Users fill a mopping robot's water tank through a round hole of 16 mm and then close it by hand with this plug. Taking the recess floor round the hole as datum, the hole is 2.7 mm deep and opens into the tank, and the recess is 1.1 mm deep. The recess is 21.6 mm across and runs out on one side as a channel 8.6 mm wide, to 23 mm from the hole's centre. Nothing may stand above the surface, because a cover slides over it. A pump draws 40 ml a minute from the closed tank, and air must replace that water. Expect daily opening with wet fingers. 100,000 tanks a year need one each.

Daily use with water calls for a soft material that keeps its spring, so the plug is pressed in silicone.

The barrel is 16.5 mm in diameter, 0.5 mm larger than the hole. It is hollow with a wall of 2.25 mm, so it yields under a thumb and presses outward evenly. It stays cylindrical for 4 mm, which is 1.3 mm past the hole, and then tapers to 14.8 mm so that it finds its way in.

The flange is 21 mm across and 1.1 mm thick, flush with the surface. A tab 8 mm wide reaches 19 mm from the centre. The channel goes on for another 4 mm, which is room for a fingernail.

A vent of 1.4 mm lets air in as the pump draws. The price is that a full tank may drip if it is held upside down.

CAD program (build123d, mm):

```python
"""Fill plug. The hole's axis is z, and the recess floor round it lies at z = 72.9 (PLUG_Z), not at 0."""

from math import acos, atan2, cos, degrees, dist, radians, sin
from build123d import *

DRAFT = 0.6
WALL = 2.0
BOX_TOP = 72.0
FILL_D = 16.0


def polar(r, angle, about=(0, 0)):
    return (about[0] + r * cos(radians(angle)), about[1] + r * sin(radians(angle)))


def disc(d, at=(0, 0), bore=0):
    with BuildSketch(mode=Mode.PRIVATE) as s:
        with Locations(at):
            Circle(d / 2)
            if bore:
                Circle(bore / 2, mode=Mode.SUBTRACT)
    return s.face()


def outline(*points):
    """A closed figure through the points; (x, y, r) rounds that corner."""
    with BuildSketch(mode=Mode.PRIVATE) as s:
        corners = [p[:2] for p in points]
        if sum(a[0] * b[1] - a[1] * b[0] for a, b in zip(corners, corners[1:] + corners[:1])) < 0:
            corners.reverse()
        Polygon(*corners, align=None)
        for x, y, r in (p for p in points if len(p) > 2):
            fillet(s.vertices().sort_by_distance((x, y, 0))[0], r)
    return s.face()


def link(a, ra, b, rb=None):
    """Two circles and their tangents: a slot, if they are alike."""
    rb = rb or ra
    way, spread = degrees(atan2(b[1] - a[1], b[0] - a[0])), degrees(acos((ra - rb) / dist(a, b)))
    with BuildSketch(mode=Mode.PRIVATE) as s:
        with BuildLine():
            ThreePointArc(polar(ra, way + spread, a), polar(ra, way + 180, a), polar(ra, way - spread, a))
            Line(polar(ra, way - spread, a), polar(rb, way - spread, b))
            ThreePointArc(polar(rb, way - spread, b), polar(rb, way, b), polar(rb, way + spread, b))
            Line(polar(rb, way + spread, b), polar(ra, way + spread, a))
        make_face()
    return s.face()


def pill(w, h, at=(0, 0)):
    dx, dy = max(w - h, 0) / 2, max(h - w, 0) / 2
    return link((at[0] - dx, at[1] - dy), min(w, h) / 2, (at[0] + dx, at[1] + dy))


def pad(sketches, start, end, along="z", draft=DRAFT, mode=Mode.ADD):
    """Extrudes from start to end, narrowing by the draft. The sketch lies in x, y (along z), y, z (along x) or x, z (along y)."""
    plane, sign = {"z": (Plane.XY, 1), "x": (Plane.YZ, 1), "y": (Plane.XZ, -1)}[along]
    base, solids = plane.offset(sign * start), []
    way = base.z_dir * sign * (end - start)
    for face in [f for s in (sketches if isinstance(sketches, list) else [sketches]) for f in s.faces()]:
        solid = Solid.extrude(base * face, way)
        if draft:
            walls = [f for f in solid.faces() if abs(f.normal_at().dot(base.z_dir)) < 0.5]
            solid = solid.draft(walls, Plane(base.origin, z_dir=way), draft)
        solids.append(solid)
    add(solids, mode=mode)


def hole(sketches, start, end, along="z"):
    pad(sketches, start, end, along, 0, Mode.SUBTRACT)


def flat(sketches, start, end, along="z"):
    pad(sketches, start, end, along, 0)


def spin(*points, mode=Mode.ADD, seam=90, arc=360):
    """Revolves a figure of (radius, height) about z."""
    revolve(Rot(0, 0, seam) * (Plane.XZ * outline(*points)), Axis.Z, arc, mode=mode)


PLUG_Z = BOX_TOP + WALL - 1.1


def plug_plan(grow=0):
    return disc(FILL_D + 5 + 2 * grow) + pill(8 + 2 * grow, 22 + 2 * grow, (0, 8))


top, r = PLUG_Z, FILL_D / 2
with BuildPart() as p:
    spin((0, top), (r + 0.25, top), (r + 0.25, top - 4), (r - 0.6, top - 5.5), (r - 2, top - 5.5), (r - 2, top - 0.6), (0, top - 0.6))
    flat(plug_plan(), top, top + 1.1)
    hole(disc(1.4), top - 1, top + 2)  # vent

result = p.part
```
